Base of an indoor delivery robot; 2,000 a year. Datum: robot centre, x forward, y left, mm.
- Eight M6 pillars stand on it at (±88, ±100) and (±218, ±75).
- Four guide rods at (±38, ±118) locate in it by 10 mm spigots, 2.5 long.
- Casters sweep a radius of 54 about (±175, ±140). Each hangs on a bracket 68 wide, whose foot reaches inward to y = ±41, with M6 screws at y = ±57, x = ±153, ±175, ±197. Worst load: 300 N upward, 20 outboard of the swivel, when two casters carry the whole robot.
- Drive gear passes beside it: axle clamp 42 long from y = ±103, brake 84 across from ±135, brake release from ±144, tyres from ±153. When a wheel is changed, the clamp comes off downward, and the wheel follows with its brake.
- Battery runners, 12 wide, at y = ±28, with M4 screws at x = -120 and 80.
- M4 brackets at (±60, ±81) and (86, ±11); earthing chain at (-135, 0).
- From below, a tool must reach screws at (±60, ±49), and M8 heads, 14 across, must pass at (118, 0) and (72, ±119).
- An upright plate's tab, 18 × 6, enters at (221, 0).
- The battery needs air from below.

Everything in the base takes its position from this plate, so one laser-cut blank of S235 carries all the holes. The four rod holes are reamed to 10 mm; the M4 holes for the brackets and the chain are tapped. Powder coat protects it from wet floors. The rod holes, the threads and the holes for the casters' nuts are masked, and so is the spot under the chain's eyelet, which must touch bare steel.

The thickness comes from the casters. Each bracket levers on the plate at the inner end of its foot: 300 × (140 + 20 - 41) = 35,700 N mm. Across the bracket's 68 mm width, 4 mm steel sees 35,700 / (68 × 4² / 6) = 197 N/mm², under its yield of 235; the plate beside the bracket helps. At 3 mm it would be 350.

The outline is 460 × 294 mm, narrowed to 172 at the ends. Wells of 116 mm diameter clear the casters by 4 mm. Stepped notches, 46, 88 and 150 long, are for the clamp, brake and release. The brake's notch is 2 mm clear on each side, so that the brake comes down through it at a wheel change. At 84 it would be no longer than the brake is wide, and its 4 mm corners would overlap the brake by 0.1 mm a side.

Three windows admit air between the runners and outside them. The outer two also open the way to the screws at y = ±49. Holes of 16 mm pass the M8 heads.

The part in build123d (millimetres):

```python
"""Bottom plate."""

import math
from build123d import *

CORNER_X = 170
PLATE_T = 4
PLATE_R = 60
PLATE_END_W = 172
PLATE_END = CORNER_X + PLATE_R
WHEEL_WELL_Y = 147
PILLARS = [(i * x, j * y) for x, y in ((88, 100), (218, 75)) for i in (1, -1) for j in (1, -1)]
POSTS = [(118, 0), (72, 119), (72, -119), (-131, 165), (-131, -165)]
POST_ACCESS_D = 16  # the cabinet is unscrewed from below and lifts off whole
CLEAR = {3: 3.4, 3.5: 3.9, 4: 4.5, 5: 5.5, 6: 6.6, 8: 9}  # clearance holes, ISO 273
CLINCH = {3: (4.2, 6.3, 1.5), 4: (5.4, 7.9, 2), 6: (8.7, 11, 4)}  # self-clinching nuts: hole, across, high
SIDES = (1, -1)  # left, right
BRAKE_D = 84
BRAKE_Y = 135
ROD_X = 38
ROD_Y = 118
RODS = [(i * ROD_X, j * ROD_Y) for j in SIDES for i in (1, -1)]
SPIGOT_D = 10
BRACKET_W = 30
AXLE_CAP_L = 42
RECESS_W = AXLE_CAP_L + 2
WHEEL_NOTCHES = [(RECESS_W + 2, ROD_Y - BRACKET_W / 2 - 1), (BRAKE_D + 4, BRAKE_Y - 2), (150, 141)]  # in the bottom plate, for axle cap, brake and its release: length, from y
CASTER_X, CASTER_Y, CASTER_WELL_R = 175, 140, 58  # as far out as they can swivel within the skirts
CASTERS = [(i * CASTER_X, j * CASTER_Y) for i in (1, -1) for j in SIDES]
CASTER_FOOT_Y = -83
CASTER_FOOT_X = (-22, 0, 22)
BATTERY, BATTERY_X = (250, 130, 60), -20  # length, width and height; x of its middle
BATTERY_FRONT = BATTERY_X + BATTERY[0] / 2
RUNNER_Y = 28
RUNNER_HOLES = 200
KEEPER_FEET = [(BATTERY_FRONT - 19, j * 11) for j in SIDES]
PLATE_WINDOWS = [(-110, 60, -16, 16), *[(-100, 100, j * 40, j * 64) for j in SIDES]]  # air inlets; through the outer ones a tool reaches the screws at (±60, ±49)
BOX_HOLES = (120, 162)
CONTACT_PLATE_X = 221
CONTACT_PLATE_T = 6
CONTACT_TAB_W = 18
CONTACT_PLAY = 0.6
STATIC_CHAIN_AT = (-135, 0)
FAR = 600  # length of a cut that goes through everything


def grid(pitches, centre=(0, 0)):
    """Four points at the corners of a rectangle."""
    return [(centre[0] + i * pitches[0] / 2, centre[1] + j * pitches[1] / 2) for i in (1, -1) for j in (1, -1)]


def pierce(points, d):
    """Round holes in the sketch."""
    with Locations(points):
        Circle(d / 2, mode=Mode.SUBTRACT)


def span(u0, u1, v0, v1, radius=0, mode=Mode.ADD):
    """A rectangle in the sketch, by its limits."""
    with Locations(((u0 + u1) / 2, (v0 + v1) / 2)):
        if radius:
            RectangleRounded(abs(u1 - u0), abs(v1 - v0), radius, mode=mode)
        else:
            Rectangle(abs(u1 - u0), abs(v1 - v0), mode=mode)


CASTER_FEET = [(x + u, y + math.copysign(1, y) * CASTER_FOOT_Y) for x, y in CASTERS for u in CASTER_FOOT_X]
RUNNER_SCREWS = grid((RUNNER_HOLES, 2 * RUNNER_Y), (BATTERY_X, 0))


def contact_plate_slot():
    with Locations((CONTACT_PLATE_X, 0)):
        Rectangle(CONTACT_PLATE_T + CONTACT_PLAY, CONTACT_TAB_W + CONTACT_PLAY, mode=Mode.SUBTRACT)


with BuildPart() as plate:
    with BuildSketch() as blank:
        Rectangle(2 * PLATE_END, PLATE_END_W)
        Rectangle(2 * CASTER_X, 2 * WHEEL_WELL_Y)
        pierce(CASTERS, 2 * CASTER_WELL_R)
        fillet(blank.vertices().filter_by(lambda v: round(abs(v.Y), 2) in (PLATE_END_W / 2, WHEEL_WELL_Y)), 4)
        for window in PLATE_WINDOWS:
            span(*window, 6, Mode.SUBTRACT)
        for length, y in WHEEL_NOTCHES:
            for j in SIDES:
                span(-length / 2, length / 2, j * y, j * FAR, 4, Mode.SUBTRACT)
        pierce(PILLARS, CLEAR[6])
        pierce(RODS, SPIGOT_D)
        pierce(POSTS[:3], POST_ACCESS_D)
        pierce(CASTER_FEET, CLINCH[6][0])
        pierce(RUNNER_SCREWS, CLEAR[4])
        pierce(grid(BOX_HOLES) + KEEPER_FEET + [STATIC_CHAIN_AT], 4)
        contact_plate_slot()
    extrude(amount=PLATE_T)

result = plate.part
```
